A robot joint's motor shaft is located by one ball bearing, 40 × 52 × 7 mm. This part keeps the bearing's outer ring on its shoulder.

- Datum: rear face of the bearing.
- Bearing plate: internal thread M54 × 0.75, from 0.5 to 3.5 mm behind the datum.
- Bearing: only its outer ring may be touched, outside 49 mm diameter.
- Rotor hub: turns inside at up to 2,000 rpm, 47 mm across, and widens to 70 mm at 8.5 mm behind the datum.
- Thrust to the rear: about 500 N at peak torque. Any movement would close a 0.4 mm encoder gap.
- It must be fitted and removed from behind.
- Dry space, 1,000 a year.

Movement is the danger here, so the ring has to clamp well above the thrust. Tightened with 30 N m, an M54 thread gives about 30/(0.2 × 0.054) = 2.8 kN, more than five times the 500 N. Tightness alone is not trusted to last: half a turn back would free 0.38 mm, nearly the whole encoder gap. So a drop of medium thread locker goes on the thread.

Mild steel is strong enough for that. Thread and clamping face are turned in one chucking, so that the face presses squarely; the ring is then parted off and faced.

The bore is 49 mm. It bears on the outer race only and clears the 47 mm rotor hub by 1 mm all round. The ring is 5 mm thick: it fills the plate's thread and stands out 1.5 mm behind it. That is the depth of the two 4 mm slots for the key, and 3.5 mm still remains before the hub widens.

CAD program (CadQuery, mm):

```python
"""Lock ring."""

import cadquery as cq

EDGE = 0.3
LEAD = 0.5
REAR_BEARING_D = 52  # 6808
SHOULDER = 3  # on the diameter: it touches one ring only
LOCK_BORE, LOCK_D, LOCK_WIDTH = REAR_BEARING_D - SHOULDER, 54, 5
LOCK_SLOT_W, LOCK_SLOT_DEPTH = 4, 1.5  # for the key that turns it

ring = (
    cq.Workplane("XY")
    .circle(LOCK_D / 2)
    .circle(LOCK_BORE / 2)
    .extrude(LOCK_WIDTH)
    .edges(cq.selectors.RadiusNthSelector(1))
    .chamfer(LEAD)
    .edges(cq.selectors.RadiusNthSelector(0))
    .chamfer(EDGE)
)

slot = cq.Workplane("XY", origin=(0, 0, LOCK_WIDTH)).box(2 * LOCK_D, LOCK_SLOT_W, 2 * LOCK_SLOT_DEPTH)

result = ring.cut(slot)
```
